On one side of a pool robot the scrubbing roller is driven from the gear inside a track wheel. This piece takes the motion, carries that end of the roller, and can be drawn out to free it.

Datum: the gear's inner face, z outward toward the wheel.

- Ring gear: 70 internal teeth, module 1.5, 20°, at 42 mm centre distance, from z = 1 outward. The speed ratio is 5.
- Wheel's web: at z = 9. It alone keeps the piece from coming out.
- Plain bush: 12 mm bore, from z = -9.3 to -0.3.
- Roller's socket: mouth at z = -9.7, 14.3 mm deep, 10.2 mm across, with one flat 3.9 mm from the axis; from these sizes at the mouth, bore and flat close in by 0.6° a side.
- A jammed roller brings 1 N m; normal running is 0.3 N m at 120 rpm.
- Runs in chlorinated water with sand, without grease.
- 60,000 a year.

The ratio and centre distance fix 14 teeth. Gear, journal and key are one acetal moulding, since acetal runs wet without grease.

The gear is 8 mm wide, of which 7 mm engage. At 1 N m the teeth carry 1,000 / 10.5 = 95 N. With sharp roots the teeth would narrow to 1.86 mm. When one tooth takes the load at its tip, 85 N bends it, 3.2 mm above the root, which would give 6 × 85 × 3.2 / (7 × 1.86²) = 67 MPa at the root. Acetal yields at about 60 MPa, so a jam could spoil such teeth. The roots therefore have fillets of 0.5 mm: the weakest section is 2.05 mm thick and 2.9 mm below the load, for 6 × 85 × 2.9 / (7 × 2.05²) = 50 MPa. Normal running gives about a third of that. The fillets stay clear of the ring gear's teeth, whose tips end 0.6 mm above the roots. The teeth are thinned for backlash, so that sand can pass.

The journal tapers from 11.8 to 11.6 mm in the 12 mm bush. The key is 10 mm across with one flat, reaches 14 mm into the socket, and tapers by 0.6° a side so that it slides out. A 5 mm core from its end keeps the walls thin and leaves 1.1 to 1.4 mm under the flat. The gear's outer face is hollowed too.

In that hollow a small pip on the axis stands 0.6 mm proud of the gear. It meets the wheel's web on the gear's own axis, where friction has hardly any lever to brake the roller. The web still slides past it, 42 mm from the wheel's centre, at 0.11 m/s.

The part in build123d (millimetres):

```python
"""Brush pinion."""

import math
from build123d import *

MODULE, BACKLASH, GEAR_W = 1.5, 0.3, 8  # wet gears, loose enough for sand
BRUSH_TEETH = 14
ROOT_FILLET = 0.5  # with sharp roots, a jam would bend the teeth past yield
PIP = 0.6
GEAR_BUSH = JOURNAL, BUSH_OD, BUSH_FLANGE, BUSH_L = 12, 14, 20, 9  # plain bushes: bore, outside, flange, length
BRUSH_KEY, BRUSH_KEY_L = 10, 14  # flatted ends of the two stems that carry the brush
PLAY = 0.2  # of moulded running fits


def tan(degrees):
    return math.tan(math.radians(degrees))


def spot(axis, u, v, w):
    """The point (u, v) of a sketch that lies square to an axis, at w along it."""
    return Vector({"x": (w, u, v), "y": (u, w, v), "z": (u, v, w)}[axis])


def rect(u0, u1, v0, v1, radius=0):
    return [(u0, v0, radius), (u1, v0, radius), (u1, v1, radius), (u0, v1, radius)]


def outline(axis, corners, at, inset=0.0):
    """A closed sketch of lines and corner radii, drawn in by inset."""
    points = [Vector(c[0], c[1]) for c in corners]
    turn = math.copysign(1, sum(a.cross(b).Z for a, b in zip(points, points[1:] + points[:1])))
    bends = []
    for k, corner in enumerate(corners):
        come, go = (points[k] - points[k - 1]).normalized(), (points[(k + 1) % len(points)] - points[k]).normalized()
        normals = Vector(-come.Y - go.Y, come.X + go.X) * turn
        tip, convex = points[k] + normals * (inset / (1 + come.dot(go))), math.copysign(1, come.cross(go).Z * turn)
        radius = max(corner[2] - convex * inset, 0.3) if len(corner) > 2 and corner[2] else 0
        half = math.acos(min(come.dot(go), 1)) / 2
        crest = tip + normals.normalized() * (convex * radius * (1 / math.cos(half) - 1))
        bends.append([spot(axis, p.X, p.Y, at) for p in (tip - come * (radius * math.tan(half)), crest, tip + go * (radius * math.tan(half)))])
    edges = []
    for k, (bend, following) in enumerate(zip(bends, bends[1:] + bends[:1])):
        assert (following[0] - bend[2]).dot(spot(axis, *tuple(points[(k + 1) % len(points)] - points[k])[:2], 0)) > 0, f"radii overlap after {corners[k]}"
        if (bend[0] - bend[2]).length > 1e-6:
            edges.append(Edge.make_three_point_arc(*bend))
        edges.append(Edge.make_line(bend[2], following[0]))
    return Wire(edges)


def prism(axis, corners, start, end, draft=0.0, inset=0.0):
    """An outline extruded along an axis from start to end; it narrows on the way by the draft."""
    first = outline(axis, corners, start, inset)
    if not draft:
        return Solid.extrude(Face(first), spot(axis, 0, 0, end - start))
    return Solid.make_loft([first, outline(axis, corners, end, inset + abs(end - start) * tan(draft))], ruled=True)


def rod(axis, at, d, start, end, draft=0.0):
    """A round boss or hole, d across at start."""
    base, length = Plane(spot(axis, *at, start), z_dir=spot(axis, 0, 0, end - start)), abs(end - start)
    return Solid.make_cone(d / 2, d / 2 - length * tan(draft), length, base) if draft else Solid.make_cylinder(d / 2, length, base)


def one(shapes):
    """The result of a cut or a join as one shape."""
    solids = [s for shape in (shapes if isinstance(shapes, list) else [shapes]) for s in shape.solids()]
    return solids[0] if len(solids) == 1 else Compound(solids)


def without(shape, *others):
    return one(shape.cut(*others))


def cut(*shapes):
    add(list(shapes), mode=Mode.SUBTRACT)


def turned(profile):
    """A body of revolution about z from its corners (r, z)."""
    return Solid.revolve(Face(outline("y", profile, 0)), 360, Axis.Z)


def gear_outline(teeth, tip, root, thick):
    """Involute teeth, the first on +x; thick is a tooth's thickness on the pitch circle."""
    pitch, angle = MODULE * teeth / 2, math.radians(20)
    base = pitch * math.cos(angle)
    involute = lambda r: math.tan(math.acos(min(base / r, 1))) - math.acos(min(base / r, 1))
    half = lambda r: thick / (2 * pitch) + involute(pitch) - involute(r)
    at = lambda r, a: Vector(r * math.cos(a), r * math.sin(a))
    edges, step, foot = [], 2 * math.pi / teeth, max(root, base)
    for k in range(teeth):
        a = k * step
        for side in (-1, 1):
            edges.append(Edge.make_three_point_arc(*[at(r, a + side * half(r)) for r in (foot, (foot + tip) / 2, tip)]))
            if foot > root:
                edges.append(Edge.make_line(at(root, a + side * half(foot) * 0.9), at(foot, a + side * half(foot))))
        edges.append(Edge.make_line(at(tip, a - half(tip)), at(tip, a + half(tip))))
        low = half(foot) * (0.9 if foot > root else 1)
        edges.append(Edge.make_line(at(root, a + low), at(root, a + step - low)))
    return Face(Wire(edges))


def pip(floor):
    return turned([(0, floor - 0.5), (1.8, floor - 0.5), (1.7, GEAR_W + PIP, 0.5), (0, GEAR_W + PIP)])


def pinion(teeth):
    pitch = MODULE * teeth / 2
    root = pitch - 1.25 * MODULE
    face = gear_outline(teeth, pitch + MODULE, root, math.pi * MODULE / 2 - BACKLASH / 2)
    face = face.fillet_2d(ROOT_FILLET, [v for v in face.vertices() if math.hypot(v.X, v.Y) < root + 0.01])
    return Solid.extrude(face, (0, 0, GEAR_W))


def brush_key(gap):
    """The flatted end of a stem, or with a gap its socket; z = 0 is the mouth."""
    flat = BRUSH_KEY / 2 - 1.2 + gap
    return without(rod("z", (0, 0), BRUSH_KEY + 2 * gap, 0.5, -BRUSH_KEY_L - 3 * gap, 0.6), prism("z", rect(flat, 9, -9, 9), 1, -BRUSH_KEY_L - 1, -0.6))


head = pinion(BRUSH_TEETH)

journal = BUSH_L + 0.7
with BuildPart() as stem:
    add(head)
    add(rod("z", (0, 0), JOURNAL - PLAY, 0.5, 0.3 - journal, 0.55))
    add(Pos(0, 0, -journal) * brush_key(0))
    cut(rod("z", (0, 0), 5, -journal - BRUSH_KEY_L - 1, 1, 0.5), rod("z", (0, 0), 11.5, GEAR_W + 1, 3.5, 3))
    add(pip(3.5))

result = stem.part
```
